This is the case of a drone's slide-out camera. Datum: centre line, y rearward from the craft's middle, z from the ground.

It slides in from the front. The bay is 27.9 mm wide at z = 33.9 back to y = -71.6, then tapers to 17.8 mm at y = -50.5, and is open below. A separate lid closes the case at z = 33.9, with a lip reaching 1.2 mm down inside it; the lid carries the runners, and its pegs and ribs hold the module's board down and stop it rearward.

The module's board is 17 mm wide and 0.8 mm thick, underside at z = 29.6, from y = -82 to -60. Its 12 mm tail, with card and plug facing rearward, ends at y = -51.2. The 8 mm lens barrel is at z = 23 and ends at y = -86.1. An aerial wire leaves at x = -7.7.

A ridge in the craft, top z = 21.2 and rear face y = -42.1, can retain the case. A thumb must release it. Landing shock: 3.2 N. 50,000 a year.

A latch moulded into the case saves a part, so the material must flex: ABS, with 1.0 mm walls. The case is 27.6 mm wide at the top, 0.15 mm a side in the bay, and follows its taper.

The latch is a strip of floor freed by two 1 mm slots, running on as a tongue 6.2 mm wide and 1.4 mm thick. Its 1.0 mm barb drops behind the ridge with 0.2 mm to spare. Riding over the ridge, the tongue bends 1.0 mm over 17.5 mm, a strain of 1.5 x 1.4 x 1.0 / 17.5² = 0.7%. Small studs give the thumb grip.

Four ledges carry the board. Two ribs on the front wall stop it after 0.2 mm, so they take the push on card and plug. A ring round the 8.2 mm lens hole ends 0.2 mm ahead of the barrel and shields the glass. The rear wall is notched for plug and card, and a small hood lets the aerial out.

CAD program (FreeCAD, mm):

```python
"""Camera pod."""

import math
import FreeCAD as App
import Part
from FreeCAD import Vector

RIB = 1.0
COVE = 0.5  # radius inside the case where its floor meets the walls
SHUT_OFF = 4  # lean of an opening's edge where the mould's halves shut on each other
SMALL_BOARD_T = 0.8
CAMERA_PLAN = [(13.8, -84.6, 1.5), (13.8, -71.6, 3), (8.75, -50.7, 1.3)]
CAMERA_ROWS = [(-87, 3.6, 16.6, 8.5, 24, 16, 32), (-72, 3.6, 16.6, 8.3, 22.5, 16, 29.5), (-60, 4.8, 17.2, 8.3, 21, 16, 25), (-48, 5.2, 18.4, 8.3, 19.2, 16, 21)]
CAMERA_TOP = 33.9
CAMERA_PLAY = 0.2
CAMERA_LATCH = (3.3, -59.4, 21.2, 1.4, 1.0)  # half-width, root; underside, thickness and barb of the tongue, which opens at 5 N
LENS_Z, LENS_R, LENS_RING_R, LENS_Y = 23, 4.1, 5.3, -86.3
CAMERA_BOARD = (17, -82, -60, 29.6)  # width, from, to, underside
CAMERA_STOP = (7, 0.9)  # x and thickness of the two ribs ahead of that board
CAMERA_TAB = (12, -51.2)  # width and end of the board's tail, with card holder and socket
AERIAL_HOOD = (-7.7, 20, 2.7, -63.4, -77)  # x, z, radius, from, to
AERIAL_GROOVE = 1.6
PACK_WALL = 1.0
LATCH_SLOT = 1.0
LATCH_NOSE, LATCH_REACH = 2.2, 11

XY = App.Rotation()
XZ = App.Rotation(Vector(1, 0, 0), 90)  # normal -y
YZ = App.Rotation(Vector(1, 1, 1), 120)  # normal +x


def slope(degrees):
    return math.tan(math.radians(degrees))


def unit(v):
    return Vector(v).normalize()


def both_x(half):
    """An outline from its +x half."""
    return [*half, *((-x, *rest) for x, *rest in reversed(half) if x)]


def oblong(x0, x1, y0, y1, radius=0):
    return [(x0, y0, radius), (x1, y0, radius), (x1, y1, radius), (x0, y1, radius)]


def corners(points):
    """For each corner of an outline: its place, the ways to both neighbours, its mitre (inward, for a wall of 1) and the tangent of half its turn."""
    spots = [Vector(p[0], p[1], 0) for p in points]
    around = list(zip(spots[-1:] + spots[:-1], spots, spots[1:] + spots[:1]))
    sense = math.copysign(1, sum(b.cross(c).z for _, b, c in around))
    for a, b, c in around:
        come, go = unit(b - a), unit(c - b)
        spread = 1 + come.dot(go)
        yield b, a - b, c - b, Vector(-come.y - go.y, come.x + go.x, 0) * (sense / spread), sense * come.cross(go).z / spread


def shrunk(points, by):
    """An outline (x, y, corner radius) moved inward."""
    return [(b.x + mitre.x * by, b.y + mitre.y * by, p[2] and max(p[2] - math.copysign(1, turn) * by, 0.15)) for p, (b, _, _, mitre, turn) in zip(points, corners(points))]


def eased(points, wall):
    """An outline whose corners stay round enough to take a cove inside a wall of that thickness."""
    return [(x, y, max(r, wall + 3 * COVE) if wall and turn > 0 else r) for (x, y, r), (*_, turn) in zip(points, corners(points))]


def cove(part, walls, high):
    """Rounds the corners that a part's walls left with its floor, below a height."""
    edges = []
    for e in part.Edges:
        middle = e.valueAt((e.FirstParameter + e.LastParameter) / 2)
        if e.BoundBox.ZMax < high and not walls.isInside(middle, 0.001, False):
            edges.append(e)
    return part.makeFillet(COVE, edges)


def outline(points, z=0, blended=False):
    """A closed wire. A corner's third number is its radius, or the length of its blend."""
    ends, bends = [], []
    for p, (b, back, on, _, turn) in zip(points, corners(points)):
        b = b + Vector(0, 0, z)
        reach = min(p[2] * (1 if blended else abs(turn)), 0.48 * back.Length, 0.48 * on.Length)
        start, end = b + unit(back) * reach, b + unit(on) * reach
        ends.append((start, end))
        if not reach:
            bends.append([])
        elif blended:
            curve = Part.BezierCurve()
            curve.setPoles([start, b, end])
            bends.append([curve.toShape()])
        else:
            radius = reach / abs(turn)
            middle = b + unit(unit(back) + unit(on)) * (math.hypot(radius, reach) - radius)
            bends.append([Part.Arc(start, middle, end).toShape()])
    edges = []
    for k, bend in enumerate(bends):
        edges += [*bend, Part.LineSegment(ends[k][1], ends[(k + 1) % len(ends)][0]).toShape()]
    return Part.Wire(edges)


def prism(points, z0, z1, draft=0.6, inset=0, datum=None, plane=XY):
    """An outline drawn from z0 to z1, narrowing by its draft; it has its true size at datum (z0 if none is given)."""
    datum, way = z0 if datum is None else datum, math.copysign(slope(draft), z1 - z0 if draft > 0 else z0 - z1)
    solid = Part.makeLoft([outline(shrunk(points, inset + (z - datum) * way), z) for z in (z0, z1)], True, True)
    solid.Placement = App.Placement(Vector(0, 0, 0), plane)
    return solid


def post(x, y, z0, z1, radius, draft=0.6):
    """A round boss or core pin with that radius at z0, growing toward z1."""
    height = abs(z1 - z0)
    return Part.makeCone(radius, radius + height * slope(draft), height, Vector(x, y, z0), Vector(0, 0, z1 - z0))


def rib(x0, x1, y0, y1, z0, z1):
    """A rib with that size at its free end z0, thickening toward its root z1."""
    return prism(oblong(x0, x1, y0, y1), z0, z1, -0.55)


def block(x0, x1, y0, y1, z0, z1):
    return Part.makeBox(abs(x1 - x0), abs(y1 - y0), abs(z1 - z0), Vector(min(x0, x1), min(y0, y1), min(z0, z1)))


def across(points, half):
    """An outline (y, z, corner radius) drawn across the body to that half-width."""
    return prism(points, -half, half, 0, plane=YZ)


def along(rows, at):
    """The row at any place, on smooth curves through the rows that never overshoot them."""
    rates = [[(v - u) / (b[0] - a[0]) for u, v in zip(a, b)] for a, b in zip(rows, rows[1:])]
    slopes = [rates[0], *([2 * p * q / (p + q) if p * q > 0 else 0 for p, q in zip(a, b)] for a, b in zip(rates, rates[1:])), rates[-1]]
    k = max(0, min(len(rows) - 2, sum(r[0] <= at for r in rows) - 1))
    h = rows[k + 1][0] - rows[k][0]
    t = (at - rows[k][0]) / h
    return [(1 + 2 * t) * (1 - t) ** 2 * a + t * (1 - t) ** 2 * h * p + t * t * (3 - 2 * t) * b + t * t * (t - 1) * h * q for a, b, p, q in zip(rows[k], rows[k + 1], slopes[k], slopes[k + 1])]


def stations(first, last, count):
    return [first + (last - first) * k / (count - 1) for k in range(count)]


def hull(rows, blends, inset, lid, count):
    """A creased body lofted along y, closed by a flat face at the height lid."""
    def creases(y):
        row = along(rows, y)
        half = list(zip(row[1::2], row[2::2], [*blends, 0]))
        return both_x([*half, (half[-1][0], lid, 0)])

    sections = []
    for y in stations(rows[0][0], rows[-1][0], count):
        moved = []
        for p, q, (b, _, _, mitre, turn) in zip(creases(y), creases(y + 0.1), corners(creases(y))):
            lean = Vector(q[0] - p[0], q[1] - p[1], 0).dot(unit(mitre)) / 0.1
            spot = b + mitre * (inset * math.hypot(1, lean))
            moved.append((spot.x, spot.y, p[2] and max(p[2] - turn * inset, 0.3)))
        section = outline(moved, blended=True)
        section.Placement = App.Placement(Vector(0, y, 0), XZ)
        sections.append(section)
    return Part.makeLoft(sections, True, False, False, 8)


def latch(sizes, edge):
    """What frees a thumb latch from the floor round it, and the tongue with its barb that reaches past the edge."""
    half, root, tongue, thick, barb = sizes
    way = math.copysign(1, edge - root)
    slots = [rib(*sorted((side * half, side * (half + LATCH_SLOT))), *sorted((root, edge + way * 2)), 12, tongue + thick + 1) for side in (1, -1)]
    start, tip = edge - way * 0.8, edge + way * LATCH_REACH
    catch = tip - way * LATCH_NOSE
    profile = [(start, tongue, 0), (catch, tongue, 0), (catch, tongue - barb, 0), (catch + way * 0.4, tongue - barb, 0), (tip, tongue + 0.3, 0), (tip, tongue + thick, 0), (start, tongue + thick, 0)]
    return slots, across(profile, half - 0.2)


def camera_body(inset):
    walls = prism(eased(both_x(CAMERA_PLAN), inset), CAMERA_TOP + 2 * bool(inset), 12, 1, inset, CAMERA_TOP)
    body = hull(CAMERA_ROWS, (2.4 + 0.4 * inset, 3), inset, 40, 8).common(walls)
    if inset == PACK_WALL:
        body = cove(body, walls, CAMERA_TOP)
    return body


def aerial_hood(inset, past=0):
    x, z, radius, rear, front = AERIAL_HOOD
    r = radius - inset
    return prism([(x - r, z - r, r - 0.1), (x + r, z - r, r - 0.1), (x + r + 0.2, z + 8, 0), (x - r - 0.2, z + 8, 0)], -rear - past, -front - inset, 0, plane=XZ)


def camera_notches(reach=1):
    """The rear wall opens over the latch for the plug, and wider at the top for the memory card."""
    half, _, tongue, thick, _ = CAMERA_LATCH
    edge, wide = CAMERA_PLAN[-1][1], CAMERA_TAB[0] / 2 + 0.3
    return [prism(oblong(-w, w, edge - 2.5, edge + reach), z, CAMERA_TOP + 1, -SHUT_OFF) for w, z in ((half + LATCH_SLOT + 0.08, tongue + thick), (wide, CAMERA_BOARD[3] - 0.5))]


half, root, _, thick, _ = CAMERA_LATCH
front, edge = CAMERA_PLAN[0][1], CAMERA_PLAN[-1][1]
_, board_front, board_rear, board_z = CAMERA_BOARD
stop_x, stop_t = CAMERA_STOP
slots, catch = latch(CAMERA_LATCH, edge)

room = camera_body(PACK_WALL).fuse(aerial_hood(PACK_WALL, AERIAL_GROOVE))
# The floor is thicker under the latch and round its root
room = room.cut(block(-half - 0.5, half + 0.5, root - 6, edge, 12, 23.5).cut(camera_body(thick)))
# Ledges under the camera board
room = room.cut([rib(side * 5.5, side * 15, y - RIB / 2, y + RIB / 2, board_z, 15) for side, y in ((1, board_front + 2), (-1, board_front + 2), (1, board_rear - 1), (-1, board_rear - 1))])
# Two ribs on the front wall stop that board, and take the push on its card and plug
room = room.cut([rib(x - stop_t / 2, x + stop_t / 2, front, board_front - CAMERA_PLAY, board_z + 2 * SMALL_BOARD_T, 15) for x in (stop_x, -stop_x)])

pod = camera_body(0).fuse(aerial_hood(0))
ring_length = front + 0.6 - LENS_Y
pod = pod.fuse(Part.makeCone(LENS_RING_R, LENS_RING_R - ring_length * slope(2), ring_length, Vector(0, front + 0.6, LENS_Z), Vector(0, -1, 0)))
pod = pod.cut(room)
pod = pod.cut(Part.makeCylinder(LENS_R, 5, Vector(0, front + 2, LENS_Z), Vector(0, -1, 0)))
pod = pod.cut([*slots, *camera_notches()])
pod = pod.fuse(catch).removeSplitter()
# Studs for the thumb
pod = pod.multiFuse([post(1.8 * i, y, along(CAMERA_ROWS, y)[2] - 0.35, along(CAMERA_ROWS, y)[2] + 0.3, 0.35, 25) for i in (-1.5, -0.5, 0.5, 1.5) for y in (-55.5 - 1.6 * k for k in range(6))])

result = pod.removeSplitter()
Part.show(result)
```
